Please design the free-running front wheel of a toy robot's track. Datum: its outer face on the axle line; depths run inward.

- Belt: covers depth 0 to 28, its inside at radius 13. Lugs 5 wide and 1.5 high run round its inside, centred at depth 14.
- Bush, acetal: fixed and greased, 5.8 mm across at depth 3.75, tapering to 5.4 at 22.15, where the axle tube begins. A 7.4 mm flange, 1 thick, stands outside depth 3.75.
- Hub cap, ABS: plug 8.3 across and 2.3 long, under a 9.6 mm flange that sits at depth 0.
- Dish, ABS, closing the inner side: rim from 26.8 to 28, plug 22.9 across reaching out to 24.4.

The belt pulls with 8 N at about 100 rpm. The 400 g toy may also land on this wheel from 850 mm. Expect floor dust. We need 200,000 a year.

The lugs decide how this wheel is moulded. They need a groove round the tread, and I make it 5.6 wide and down to radius 11.2, which clears them by 0.3 mm on every side. A mould that opens along the axle can't release that groove, so it parts along the axis, and two slides form the face with the bore, and the back.

I choose ABS because dish and cap can then be joined with solvent cement. The hub runs from depth 3.9 to 22 and leaves 0.3 mm of end play. Its bore follows the bush's taper with 0.2 mm of play. Over that length 8 N is only 8 / (18 × 5.6) = 0.08 MPa, so a plain greased bore will do.

Behind the groove the inside opens from radius 9.7 to 11.4. That keeps the wall there to 1.6 mm and lets the dish in. A 1.8 mm disc, set back 2.5, joins rim and hub. The landing needs a drop test.

CAD program (CadQuery, mm):

```python
"""Idler wheel. z = 0 on its outer face and points outward, so depths are negative. WHEEL_X is that face and BELT_X the belt's middle, both from the toy's middle."""

import math
import cadquery as cq

DRAFT = 0.6
SLOPE = math.tan(math.radians(DRAFT))
WALL = 1.6
GAP = 0.15  # between mouldings that are put together
WHEEL_R, WHEEL_W, WHEEL_X = 13, 28, 67.5
WHEEL_RIM, WHEEL_RECESS = 2.2, 2.5
WHEEL_BORE_R = 9.7
DISH_T = 1.2
HUB_R, HUB_BORE = 5.7, 8.4
HUB_DEPTH, HUB_INSET = 3.9, 6
BELT_X = 53.5
GROOVE_W, GROOVE_R = 5.6, 11.2
RUN_FIT = 0.2
BUSH_D = 5.4
BUSH_L = WHEEL_W - HUB_INSET - HUB_DEPTH + 2 * GAP

INNERMOST, OUTERMOST = cq.selectors.RadiusNthSelector(0), cq.selectors.RadiusNthSelector(-1)


def turned(points):
    """Revolves a profile of (r, z) about z."""
    return cq.Workplane("XZ").polyline(points).close().revolve(360, (0, 0, 0), (0, 1, 0))


def wheel_face(rim_r, bore, hub_end, back_bore):
    """The dished face and hub, out to the rim. The bore tapers to back_bore."""
    floor, web = -WHEEL_RECESS - 1.8, -HUB_DEPTH - WALL
    mouth, hub = back_bore / 2, back_bore / 2 + 1.4
    face = turned([
        (mouth, hub_end + 0.3), (mouth + 0.3, hub_end), (hub, hub_end), (hub + 1.5 * SLOPE * (web - hub_end), web),
        (HUB_R - 0.6, web), (HUB_R, floor), (rim_r, floor), (rim_r, -WHEEL_RECESS),
        (HUB_R + 0.2, -WHEEL_RECESS), (HUB_R, 0), (HUB_BORE / 2 + 0.3, 0), (HUB_BORE / 2, -0.3),
        (HUB_BORE / 2, 1 - HUB_DEPTH), (HUB_BORE / 2 - 0.3, -HUB_DEPTH),
        (bore / 2 + 0.3, -HUB_DEPTH), (bore / 2, -HUB_DEPTH - 0.3),
    ])
    return face.faces(">Z").edges(OUTERMOST).fillet(0.6)


GROOVE_OUT = BELT_X + GROOVE_W / 2 - WHEEL_X
IDLER_STEP, IDLER_END, IDLER_MOUTH_R = GROOVE_OUT - GROOVE_W - 0.8, DISH_T - WHEEL_W, WHEEL_R - 1.5
RIM_INSIDE = [(WHEEL_BORE_R - SLOPE * WHEEL_W, -WHEEL_RECESS - 0.1), (WHEEL_R - WHEEL_RIM - 0.5, -WHEEL_RECESS), (WHEEL_R - WHEEL_RIM, 0)]

wheel = (
    turned([
        (WHEEL_R, 0), (WHEEL_R, GROOVE_OUT + 0.2), (GROOVE_R, GROOVE_OUT),
        (GROOVE_R, GROOVE_OUT - GROOVE_W), (WHEEL_R, GROOVE_OUT - GROOVE_W - 0.2),  # groove for the lugs
        (WHEEL_R, IDLER_END), (IDLER_MOUTH_R, IDLER_END), (IDLER_MOUTH_R - 0.1, IDLER_STEP - WALL),
        (WHEEL_BORE_R, IDLER_STEP), *RIM_INSIDE,
    ])
    .faces(">Z").edges(OUTERMOST).fillet(0.9)
    .faces(">Z").edges(INNERMOST).fillet(0.6)
)
wheel = wheel.union(wheel_face(WHEEL_R - WHEEL_RIM, BUSH_D + 2 * SLOPE * BUSH_L + RUN_FIT, HUB_INSET - WHEEL_W, BUSH_D + RUN_FIT))

result = wheel
```
